Each cheek of a robot's wrist carries a toothed belt drive that fingers and plaster dust must not reach. One design should serve both cheeks. The cheek is flat, with an outline of two arcs joined by tangents: radius 62 about the joint's axis and 56 about a point 175 behind it. Shaft ends stand up to 30 out from its face. M4 threads, 10 deep, lie at 139 behind the axis and ±48 across, and at 52 behind and ±51 across. The belts are checked now and then. With two to a machine, 40 are needed a year.

Both cheeks share one outline, and it is symmetrical about its long axis. A cover that follows it exactly therefore fits either side, and one part does for both.

It is 35 deep with a wall of 3. That leaves 32 inside, 2 more than the longest shaft end. The outer edge is rounded to 13, because the wrist works close to walls and hoses.

Screws through the full depth would be long and would stand out. Instead four hollow posts, 12.5 across, rise from the rim's plane. The heads sit deep inside them, 12 above the cheek, so an M4 × 20 enters the thread by 8 and clamps solid plastic rather than the thin top.

The posts run right up into the top. If they ended at 30, with the ceiling inside at 32, each screw's recess would open into the cover through a gap of up to 2, round about two thirds of its post, and plaster dust would reach the belt. The hollow is cut round the posts, so they end within the shell. Plain cylinders tall enough to meet the ceiling would stand out of the rounded edge.

Forty a year don't justify a mould, and the posts and rounded shell would be slow to mill. The cover is printed in PA12 powder and painted in the arm's colour.

CAD program (CadQuery, mm):

```python
"""Belt cover."""

import math
import cadquery as cq

CLEAR = {3: 3.4, 4: 4.5, 5: 5.5, 6: 6.6, 8: 9, 10: 11, 12: 13.5, 16: 17.5}
HEAD = {3: 5.5, 4: 7, 5: 8.5, 6: 10, 8: 13, 10: 16, 12: 18, 16: 24}
CHEEK_OUT = 64
CHEEK_R = 62
TAIL_X = -175
TAIL_R = 56
COVER_Y = 99


def polar(r, degrees):
    return r * math.cos(math.radians(degrees)), r * math.sin(math.radians(degrees))


def teardrop(plane, r0, r1, length):
    """Two circles, at 0 and at length along u, and their tangents."""
    lean = math.degrees(math.acos((r0 - r1) / length))
    (a, b), (c, d) = polar(r0, lean), polar(r1, lean)
    return (
        plane.moveTo(a, b)
        .threePointArc((-r0, 0), (a, -b))
        .lineTo(length + c, -d)
        .threePointArc((length + r1, 0), (length + c, d))
        .close()
    )


COVER_SPOTS = [(-139, 48), (-139, -48), (-52, 51), (-52, -51)]


def wrist_outline(z, inset=0):
    plane = cq.Workplane("XY", origin=(TAIL_X, 0, z))
    return teardrop(plane, TAIL_R - inset, CHEEK_R - inset, -TAIL_X)


COVER_DEEP, COVER_WALL = COVER_Y - CHEEK_OUT, 3


def make_belt_cover():
    room = (
        wrist_outline(-1, COVER_WALL)
        .extrude(COVER_DEEP - COVER_WALL + 1)
        .faces(">Z").edges().fillet(13 - COVER_WALL)
    )
    # leaves a post from rim to top, which shuts the screw's recess off from the belt
    posts = (
        cq.Workplane("XY", origin=(0, 0, -1))
        .pushPoints(COVER_SPOTS)
        .circle(12.5 / 2)
        .extrude(COVER_DEEP + 1)
    )
    return (
        wrist_outline(0)
        .extrude(COVER_DEEP)
        .faces(">Z").edges().fillet(13)
        .cut(room.cut(posts))
        .faces(">Z").workplane(origin=(0, 0, COVER_DEEP))
        .pushPoints(COVER_SPOTS)
        .cboreHole(CLEAR[4], HEAD[4] + 1.5, COVER_DEEP - 12)
    )


result = make_belt_cover()
```
